Each driven wheel of an indoor robot swings on an arm. This part holds the two rubber buffers that end the swing.

Datum: underside of the 3 mm deck above, which has a 6.6 mm hole on the part's axis.
- The arm at rest lies 83 to 123 mm below the datum. It swings from −6.2° to +8.6°, and the part passes through a 22 mm hole in it. To clear the moving hole, stay within 15 mm diameter there.
- Upper rubber: 28 mm across, 54 long, against the deck, which takes its thrust.
- Lower rubber: 28 mm across, 6 thick, its top face 144 mm below the datum. It is fitted from below after the arm, and carries about 35 N when the robot is lifted.
- Both rubbers are bored to suit.
- Two per robot, 4,000 a year.

The deck takes the upward blows through the upper rubber, so what is left for this part is to hang there, locate both rubbers and carry 35 N. An aluminium rod does that: cut from bar, faced, tapped M6 at both ends, and milled with two flats.

It is 150 mm long, which puts its foot level with the underside of the lower rubber. A wide washer and a screw there close the stack, and come off again to release the arm. The other screw goes down through the deck.

A rod that is round all over has nothing to hold it while the lower screw is undone: the same turn also loosens the screw in the deck. So this one has two flats for a spanner, 10 mm across and 8 mm long, starting 70 mm above the foot. With the robot lifted to reach the lower screw, the arm hangs on the lower rubber and hides the rod up to about 50 mm above the foot; the upper rubber begins at 96 mm. The flats lie bare between the two, where the rod is solid. They are set to face the wheel as the deck screw is tightened, so that the spanner lies along the arm.

At 12 mm diameter the rod leaves 3 mm of metal round the M6 thread and stays inside the 15 mm allowed by the swinging hole. The threads are 16 mm deep in 20 mm drillings. A 0.5 mm chamfer at each end leads the tight rubbers on.

The model, in CadQuery:

```python
"""Stop rod. Its foot is at z = 0; the brief's datum, the underside of the deck, is at z = 150."""

import math
import cadquery as cq

CORE = {5: 4.2, 6: 5}
ROD_D = 12
ROD_L = 150
FLATS, FLATS_Z = (10, 8), 70  # for a spanner: size across and length, and their start above the foot


def tan(angle):
    return math.tan(math.radians(angle))


def turned(*outline):
    """A solid of revolution about z through (radius, height) corners."""
    return cq.Workplane("XZ").polyline(outline).close().revolve(360, (0, 0, 0), (0, 1, 0))


LEAD_IN, TAP_DEPTH, DRILL_DEPTH = 0.5, 16, 20
thread = 6

rod = cq.Workplane("XY").circle(ROD_D / 2).extrude(ROD_L).faces("<Z or >Z").edges().chamfer(LEAD_IN)

# the flats hold the rod while the lower screw is undone
flats = (
    cq.Workplane("XY", origin=(0, 0, FLATS_Z))
    .pushPoints([(side * (FLATS[0] + ROD_D) / 2, 0) for side in (-1, 1)])
    .rect(ROD_D, ROD_D)
    .extrude(FLATS[1])
)

r = CORE[thread] / 2
tapped = turned((0, 0), (thread / 2, 0), (thread / 2, TAP_DEPTH), (r, TAP_DEPTH), (r, DRILL_DEPTH), (0, DRILL_DEPTH + r * tan(31)))

result = rod.cut(flats).cut(tapped).cut(tapped.mirror("XY", (0, 0, ROD_L / 2)))
```
